This part joins a walking exoskeleton's pelvis to one leg, and also holds an armrest. One design serves both sides.

Datum: hip centre; x forward, y outboard, z up.
- Pelvis: flat face at x = −57; M8 threads at y ±15, z 52 and 122; 8 mm dowels standing out 8 mm at y 0, same heights.
- Hip cross: 33 mm wide, 16 mm radius, swings on a 20 mm pin along y. The pin's grip is 50 mm.
- Pitch drive: ball 18 mm wide on a 10 mm pin at x −45, z −40; grip 32 mm; 7 kN, mainly along z in standing, but mainly along x when the user is seated, as the drive swings forward with the thigh.
- Arm: 25 mm tube along x at z 165, end at x −55, locked from above by an M8 part at x −22. From the right arm's end a cable runs back over the pelvis, whose top is at z 142.
- Cover post: M4 at x −47, z 136, outboard.
- Each step puts 8 kN on one side of the 20 mm pin's support and 7 kN, opposed, on the other. Arm: 148 N m.
- 40 a year.

Three fittings have to hold their places on one back plate, so I mill them from a single 7075 bar. Forty a year wouldn't repay a forging die.

The plate is 20 mm thick. Its screw heads are sunk, with 11 mm left under them, and the dowels take the shear. For the cross, a fork 50 mm wide opens to 33.1 mm, leaving cheeks of 8.45 mm. They deepen to 46 mm at the root, 27 mm behind the pin: 8,000 N × 27 mm over 2,980 mm³ is 72 MPa. The eyes have a 19 mm radius, which leaves 9 mm round the pin.

The lower lug has an 18.1 mm slot for the drive's ball, open to the front and below for the drive's swing. As the user rises from a seat, the drive pulls the lug forward: 7,000 N × 13 mm, from the pin up to the wider block, over 1,330 mm³ is 68 MPa. The arm's socket is 53 mm deep, and a 19 mm hole behind it passes the cable. A window and a cross hole take out idle metal, and the main inside corners are 9 mm for a stout cutter. The piece is symmetric, with a post thread on both sides, so it fits either hip.

The part in build123d (millimetres):

```python
"""Hip bracket. Fork for the hip's cross, lug for the pitch actuator and socket for the arm."""

import math
from build123d import *

PITCH = {3: 0.5, 4: 0.7, 5: 0.8, 6: 1, 8: 1.25, 10: 1.5}
CLEAR = {3: 3.4, 4: 4.5, 5: 5.5, 6: 6.6, 8: 8.4}
LEAD_IN = 0.5
EYE_BORE = 10
BALL_W = 18
HIP_LEVER = (-45, 0, -40)
LUG_R, CLEVIS_W, CLEVIS_GAP, CLEVIS_DEPTH = 12, 32, BALL_W + 0.1, 17
PIVOT_D = 20
LINER_FLANGE = 1.5
CROSS_W = 30
FORK_W = 50
FORK_GAP = CROSS_W + 2 * LINER_FLANGE + 0.1
INSIDE_R = 9  # upright inside corners of milled pieces
PELVIS_END = -57
BRACKET_T, BRACKET_THROAT, BRACKET_BOLTS, BRACKET_SEAT = 20, -27, [(y, z) for y in (-15, 15) for z in (52, 122)], 11
DOWEL_D = 8
DOWEL_DEPTH = 8.5
DOWEL_Z = (52, 122)
BRACKET_WINDOW, BRACKET_HOLE = (87, 30, 46), (-42, 1, 20)  # z, width, height; x, z, diameter
BRACKET_EYE_R, BRACKET_ROOT = 19, (-24, 22)  # the cheeks deepen from their eyes to these z at their roots
ARM_Z, SOCKET_FLOOR, SOCKET_FRONT, SOCKET_SIZE, SOCKET_TOP, ARM_LOCK_X = 165, -55, -2, 36, 187, -22
ARM_D = 25
ARM_WALL = 3
HIP_POST = (-47, 136, FORK_W / 2, 60)
X, Y, Z = Vector(1, 0, 0), Vector(0, 1, 0), Vector(0, 0, 1)


def closed(arcs):
    """The face inside a chain of corners, each one point or an arc's three, joined by lines."""
    edges = []
    for arc, following in zip(arcs, arcs[1:] + arcs[:1]):
        if len(arc) == 3:
            edges.append(Edge.make_three_point_arc(*arc))
        if (following[0] - arc[-1]).length > 1e-6:
            edges.append(Edge.make_line(arc[-1], following[0]))
    face = Face(Wire(edges))
    return face if face.normal_at().Z > 0 else -face


def outline(corners):
    """A polygon of (x, y) or (x, y, corner radius)."""
    points, arcs = [Vector(c[0], c[1]) for c in corners], []
    for k, (p, corner) in enumerate(zip(points, corners)):
        radius = corner[2] if len(corner) > 2 else 0
        a, b = (points[k - 1] - p).normalized(), (points[(k + 1) % len(points)] - p).normalized()
        half = math.acos(max(-1, a.dot(b))) / 2
        reach = radius / math.tan(half)
        arcs.append([p + a * reach, p + (a + b).normalized() * (radius / math.sin(half) - radius), p + b * reach] if radius else [p])
    return closed(arcs)


def wrap(circles):
    """The outline of a belt laid anticlockwise round circles (x, y, radius); a negative radius is a hollow, 0 a corner."""
    def normal(a, b):
        return math.atan2(b[1] - a[1], b[0] - a[0]) - math.acos((a[2] - b[2]) / math.dist(a[:2], b[:2]))

    arcs = []
    for k, (x, y, r) in enumerate(circles):
        start, end = normal(circles[k - 1], circles[k]), normal(circles[k], circles[(k + 1) % len(circles)])
        turn = (end - start) % math.tau - (math.tau if r < 0 else 0)
        arcs.append([Vector(x + r * math.cos(start + turn * t), y + r * math.sin(start + turn * t)) for t in ((0, 0.5, 1) if r else (0,))])
    return closed(arcs)


def hole(d, at, way, depth):
    """A hole from at along way."""
    add(Solid.make_cylinder(d / 2, depth, Plane(origin=at, z_dir=way)), mode=Mode.SUBTRACT)


def lighten(x, z, d, floor=100):
    """A lightening hole from inboard: right through, or as far as the y of its floor."""
    hole(d, (x, floor, z), -Y, 200)


def tapped(d, at, way, depth):
    """A blind thread, drilled three pitches deeper."""
    hole(d, at, way, depth)
    hole(round(d - PITCH[d], 1), at, way, depth + 3 * PITCH[d])


def dowel_hole(d, at, way):
    """Blind and reamed; it ends in the drill's point."""
    hole(d, at, way, DOWEL_DEPTH)
    add(Solid.make_cone(d / 2, 0, 0.3 * d, Plane(origin=Vector(at) + way * DOWEL_DEPTH, z_dir=way)), mode=Mode.SUBTRACT)


def sink(d, at, way, size=LEAD_IN):
    """A 90 degree countersink at a hole's mouth."""
    add(Solid.make_cone(d / 2 + size, d / 2, size, Plane(origin=at, z_dir=way)), mode=Mode.SUBTRACT)


def seat(d, at, way, depth, lead_in=LEAD_IN):
    """A through bore with a lead-in at both ends."""
    hole(d, at, way, depth)
    sink(d, at, way, lead_in)
    sink(d, Vector(at) + way * depth, -way, lead_in)


def cut_box(x=(-500, 500), y=(-500, 500), z=(-500, 500)):
    """Takes away what lies between these limits."""
    add(Solid.make_box(x[1] - x[0], y[1] - y[0], z[1] - z[0], Plane((x[0], y[0], z[0]))), mode=Mode.SUBTRACT)


def throat(y0, y1, floor, mouth):
    """A fork's opening, right through along x, with round corners at its floor."""
    add(Solid.extrude(Plane.YZ.offset(-100) * outline([(y0, mouth), (y0, floor, INSIDE_R), (y1, floor, INSIDE_R), (y1, mouth)]), X * 200), mode=Mode.SUBTRACT)


front, low, top = PELVIS_END + BRACKET_T, ARM_Z - SOCKET_SIZE / 2, SOCKET_TOP
(eye_x, _, eye_z), (under, over) = HIP_LEVER, BRACKET_ROOT
with BuildPart() as part:
    with BuildSketch(Plane.XZ):
        add(wrap([(eye_x, eye_z, LUG_R), (eye_x + LUG_R + INSIDE_R, under - INSIDE_R, -INSIDE_R), (0, 0, BRACKET_EYE_R), (front + INSIDE_R, over + INSIDE_R, -INSIDE_R),
                  (front + INSIDE_R, low - INSIDE_R, -INSIDE_R), (SOCKET_FRONT - 3, low + 3, 3), (SOCKET_FRONT - 3, top - 3, 3), (PELVIS_END + 3, top - 3, 3)]))
    extrude(amount=FORK_W / 2, both=True)
    for width, z in ((SOCKET_SIZE, (low - 3, 500)), (CLEVIS_W, (-500, under - 3))):
        cut_box(y=(width / 2, 500), z=z)
        cut_box(y=(-500, -width / 2), z=z)
    cut_box(x=(BRACKET_THROAT, 500), y=(-FORK_GAP / 2, FORK_GAP / 2), z=(-FORK_W, FORK_W))
    throat(-CLEVIS_GAP / 2, CLEVIS_GAP / 2, eye_z + CLEVIS_DEPTH + 2, -100)
    with BuildSketch(Plane.YZ.offset(PELVIS_END)):
        with Locations((0, BRACKET_WINDOW[0])):
            RectangleRounded(*BRACKET_WINDOW[1:], INSIDE_R)
    extrude(amount=BRACKET_T, mode=Mode.SUBTRACT)
    lighten(*BRACKET_HOLE)
    seat(PIVOT_D, (0, FORK_W / 2, 0), -Y, FORK_W)
    seat(EYE_BORE, (eye_x, CLEVIS_W / 2, eye_z), -Y, CLEVIS_W)
    hole(ARM_D + 0.1, (SOCKET_FRONT, 0, ARM_Z), -X, SOCKET_FRONT - SOCKET_FLOOR)
    hole(ARM_D - 2 * ARM_WALL, (SOCKET_FLOOR, 0, ARM_Z), -X, SOCKET_FLOOR - PELVIS_END)
    sink(ARM_D + 0.1, (SOCKET_FRONT, 0, ARM_Z), -X)
    hole(8, (ARM_LOCK_X, 0, top), -Z, top - ARM_Z)
    for y, z in BRACKET_BOLTS:
        hole(CLEAR[8], (front, y, z), -X, BRACKET_T)
        hole(14, (front, y, z), -X, BRACKET_T - BRACKET_SEAT)
    for z in DOWEL_Z:
        dowel_hole(DOWEL_D, (PELVIS_END, 0, z), X)
    for way in (1, -1):
        tapped(4, (HIP_POST[0], way * HIP_POST[2], HIP_POST[1]), -Y * way, 9)

result = part.part
```
